The deck covers a wafer scriber's base and carries the X guide's shaft supports. x and y count from the chuck's zero position; the base spans x ±201.5, y −269 to 306.

- Frame below: side members at x ±170 to ±200, rear member at y 244 to 274. M5 nuts at (±185, −218), (±185, 7), (±85, 259).
- Pillar: x ±30, from y 274 back.
- Supports: M4 threads in their undersides at (±196, −250 ± 9) and (±195, 223 ± 7). Each must shift 0.4 mm for alignment.
- A Ø6 vacuum tube passes down through the deck and travels x ±100, y −113 to 99.
- A handle bar sweeps 8 mm above the frame and sinks 1 mm under leaning hands.
- A trimmer below, at (127, 192), is set from above.

The supports carry an 8 kg stage and two hands of 50 N. Dry room; 40 a year, no tooling.

A 5 mm plate of 6061-T6, cut by laser and anodised. The supports stand over the side members, so their load goes straight down and hardly bends it.

- **Support screws:** they enter from below, where the plate lies on the frame, so their heads must disappear. M4 button heads are 2.2 mm high and sit in milled seats Ø8.5 × 2.5 mm. That leaves 2.5 mm to clamp; a 3 mm plate would leave 0.5 mm. With Ø5 holes, each support can shift a little over 0.4 mm.
- **Top face:** the handle bar passes 3 mm above it, or 2 mm under a hand. The deck's own M5 screws are therefore countersunk flush.
- **Window:** 240 × 271 mm, with R10 corners. The tube keeps 17 mm from its sides and at least 25 mm from its ends.
- **Pillar notch:** 0.5 mm free on its three sides.
- **Trimmer:** an Ø8 hole lets a screwdriver through.

The part in CadQuery (millimetres):

```python
"""Deck."""

import cadquery as cq

CLEAR = {2: 2.4, 2.5: 2.9, 3: 3.4, 4: 4.5, 5: 5.5, 6: 6.6}
FRONT, BACK = -269, 306
COVER_T = 1.5
DECK_T = 5
CELL = 30
SIDE_X = 185
HALF_W = SIDE_X + CELL / 2 + COVER_T
PILLAR_FRONT = 274
REAR_CROSS_Y = PILLAR_FRONT - CELL / 2
WINDOW_X, WINDOW_Y = 120, (-141, 130)
DECK_SIDE_SCREWS = [(x, y) for x in (-SIDE_X, SIDE_X) for y in (-218, 7)]
DECK_CROSS_SCREWS = [(-85, REAR_CROSS_Y), (85, REAR_CROSS_Y)]
BOARD_AT = (118, 180)
TRIMMER, TRIMMER_HOLE = (9, 12), 8  # the delay is set through a plugged hole in the deck
TRIMMER_AT = (BOARD_AT[0] + TRIMMER[0], BOARD_AT[1] + TRIMMER[1])
FRONT_SHAFT_Y = -250
REAR_SHAFT_Y = 223
SUPPORT_IN = 190
SUPPORT_T = 12
REAR_SUPPORT_T = 10
SUPPORT_X, REAR_SUPPORT_X = SUPPORT_IN + SUPPORT_T / 2, SUPPORT_IN + REAR_SUPPORT_T / 2
SUPPORT_SCREWS, REAR_SUPPORT_SCREWS = (-9, 9), (-7, 7)  # along y from the shaft
SUPPORT_FEET = ([(side * SUPPORT_X, FRONT_SHAFT_Y + y) for side in (-1, 1) for y in SUPPORT_SCREWS]
                + [(side * REAR_SUPPORT_X, REAR_SHAFT_Y + y) for side in (-1, 1) for y in REAR_SUPPORT_SCREWS])
SUPPORT_HOLE, SUPPORT_SINK = 5, (8.5, 2.5)  # wide, with flat seats, so that each support can shift 0.4 mm and the ball bushes set the shafts parallel


def countersink(body, size, points):
    """For ISO 10642 heads."""
    top = body.copyWorkplane(cq.Workplane("XY", origin=(0, 0, DECK_T)))
    return top.pushPoints(points).cskHole(CLEAR[size], 1.12 * size * 2, 90)


notch = CELL + 0.5
notch_y = PILLAR_FRONT - 0.5
deck = (
    cq.Workplane("XY")
    .polyline([
        (HALF_W, FRONT), (HALF_W, BACK), (notch, BACK), (notch, notch_y),
        (-notch, notch_y), (-notch, BACK), (-HALF_W, BACK), (-HALF_W, FRONT),
    ])
    .close()
    .extrude(DECK_T)
    .edges("|Z")
    .edges(cq.selectors.BoxSelector((-notch - 1, notch_y - 1, -1), (notch + 1, notch_y + 1, DECK_T + 1)))
    .fillet(2)
)

# the chuck's drop tube travels through here
window = (
    cq.Workplane("XY", origin=(0, sum(WINDOW_Y) / 2, 0))
    .rect(2 * WINDOW_X, WINDOW_Y[1] - WINDOW_Y[0])
    .extrude(DECK_T)
    .edges("|Z")
    .fillet(10)
)
deck = deck.cut(window)

deck = countersink(deck, 5, DECK_SIDE_SCREWS + DECK_CROSS_SCREWS)
for d, depth in ((SUPPORT_HOLE, DECK_T), SUPPORT_SINK):
    deck = deck.cut(cq.Workplane("XY").pushPoints(SUPPORT_FEET).circle(d / 2).extrude(depth))
deck = deck.cut(cq.Workplane("XY").pushPoints([TRIMMER_AT]).circle(TRIMMER_HOLE / 2).extrude(DECK_T))

result = deck
```
